The pin forms the knee of a spring toggle in a circuit breaker. Positions are measured along its axis from the middle.
- Two inner links, centred at ±2.1 mm, 1.5 mm thick, with 2.95 mm holes: they must grip the pin.
- Two outer links, centred at ±3.7 mm, 1.5 mm thick, with 3.1 mm holes: they turn on it at every operation, 10,000 in all.
- Two tension springs, centred at ±8.45 mm, hook over it with half loops of 1.4 mm wire. Each pulls up to 110 N. They are 7.5 mm across and pass the outer links with only 0.25 mm to spare, so they must not wander.
- Fixed frames stand at ±12.5 mm, and the pin sweeps between them.

The springs pull well outside the links, so the pin works in bending. At the outer face of the inner link the moment is about 110 × 5.6 = 620 N·mm. On a 3 mm diameter that gives about 230 MPa, which hardened steel carries easily.

One plain diameter does both link jobs: 0.05 mm of interference in the inner links and 0.1 mm of play in the outer ones. I cut and size the pin on a header and case-harden it, because the outer links rub on it.

The springs need a fixed place. A groove 1.4 mm wide and 0.25 mm deep at each hook keeps the loop from sliding into the links. The length of 22 mm leaves almost 2 mm of pin beyond each hook and 1.5 mm to the frames. The ends have 0.2 mm chamfers, to enter the link holes.

The model, in build123d:

```python
"""Knee pin."""

from build123d import *

CUT = Mode.SUBTRACT
KNEE_D = 3
SPRING_X = 8.45
NOTCH = 0.25
NOTCH_W = 1.4
KNEE_L = 22


def rod(d, places, zs, mode=Mode.ADD, plane=Plane.XY):
    """Plain cylinders or holes."""
    with BuildSketch(plane.offset(zs[0])) as plan:
        with Locations(places):
            Circle(d / 2)
    extrude(plan.sketch, zs[1] - zs[0], mode=mode)


steps = [(KNEE_D, -KNEE_L / 2, KNEE_L / 2)]
grooves = KNEE_D

with BuildPart() as part:
    for d, *zs in steps:
        rod(d, [(0, 0)], zs)
    chamfer([part.edges().sort_by(Axis.Z)[k] for k in (0, -1)], 0.2)
    if grooves:
        with BuildSketch(Plane.XZ):
            with Locations((grooves / 2, -SPRING_X), (grooves / 2, SPRING_X)):
                Rectangle(2 * NOTCH, NOTCH_W)
        revolve(axis=Axis.Z, mode=CUT)

result = part.part
```
